Two battery packs, 3.9 kg together, ride on a tray 40 mm above the deck of a spraying multirotor, which leaves room for the flight controller underneath. Four posts at the corners of a 172 mm square join the two sheets, each 1.9 mm thick with a 4.5 mm hole on the post's axis, and M4 x 8 screws with a nylon locking patch enter from under the deck and from above the tray. A hard landing at 2 g must not loosen them; they stay dry under a canopy, and 600 are wanted each year.

At 2 g the packs press on each post with 3.9 x 9.81 x 2 / 4 = 19 N, so strength decides nothing here. What counts is a good thread at each end and a short cycle on the lathe.

The post is a plain length of 7.938 mm 6061 bar, which is a stock size, so only the ends are worked. They are faced to 40 mm, chamfered by 0.4 mm and tapped M4. Nearly 2 mm of wall is left round the thread.

The threads are 9 mm deep. An M4 x 8 screw reaches 6.1 mm in through the sheet, so it clamps before it bottoms. Its nylon patch binds in the thread and keeps it from shaking loose. Between the two drilled holes about 16 mm stays solid. Both ends are alike, so the post cannot be fitted the wrong way up.

The part in build123d (millimetres):

```python
"""Tray post."""

import math
from build123d import *

PITCH = {3: 0.5, 4: 0.7, 6: 1.0}
TAP_DEEP, DRILL_DEEP = 7.5, 9.5
TRAY_POST_D = 7.938
TRAY_POST_H = 40
POST_THREAD = 9


def sin(a):
    return math.sin(math.radians(a))


def tan(a):
    return math.tan(math.radians(a))


ABOVE = (Align.CENTER, Align.CENTER, Align.MIN)
CUT = Mode.SUBTRACT


def outline(points):
    """A face through the corners (x, y), or (x, y, radius) where they are rounded."""
    if sum(a[0] * b[1] - a[1] * b[0] for a, b in zip(points, points[1:] + points[:1])) < 0:
        points = points[::-1]
    spots, runs = [Vector(p[0], p[1]) for p in points], []
    for k, p in enumerate(points):
        back, on = (spots[k - 1] - spots[k]).normalized(), (spots[(k + 1) % len(spots)] - spots[k]).normalized()
        half, r = back.get_angle(on) / 2, p[2] if len(p) > 2 else 0
        runs.append([spots[k] + back * (r / tan(half)), spots[k] + (back + on).normalized() * (r / sin(half) - r), spots[k] + on * (r / tan(half))] if r else [spots[k]])
    edges = []
    for run, following in zip(runs, runs[1:] + runs[:1]):
        edges += [Edge.make_three_point_arc(*run)] if len(run) == 3 else []
        edges += [Edge.make_line(run[-1], following[0])] if (run[-1] - following[0]).length > 1e-6 else []
    return Face(Wire(edges))


def spun(points, mode=Mode.ADD, on=Plane.XY):
    """Revolves the half section (r, z) about the plane's normal."""
    revolve(on.location * (Plane.XZ * outline(points)), Axis(on.origin, on.z_dir), mode=mode)


def facing(origin, normal, x=None):
    return Plane(origin=origin, z_dir=normal, x_dir=x)


def tapped(on, spots, d, thread=TAP_DEEP, drilled=DRILL_DEEP):
    """Blind tapped holes down from a plane, each ending in the drill's point."""
    r = (d - PITCH[d]) / 2
    for x, y in spots:
        spun([(0, 0), (d / 2, 0), (d / 2, -thread), (r, -thread), (r, -drilled), (0, -drilled - r * tan(20))], CUT, facing(on.from_local_coords((x, y, 0)), on.z_dir))


with BuildPart() as post:
    Cylinder(TRAY_POST_D / 2, TRAY_POST_H, align=ABOVE)
    chamfer(post.edges().filter_by(GeomType.CIRCLE), 0.4)
    for end in (Plane.XY.offset(TRAY_POST_H), facing((0, 0, 0), (0, 0, -1))):
        tapped(end, [(0, 0)], 4, POST_THREAD, POST_THREAD + 2.5)

result = post.part
```
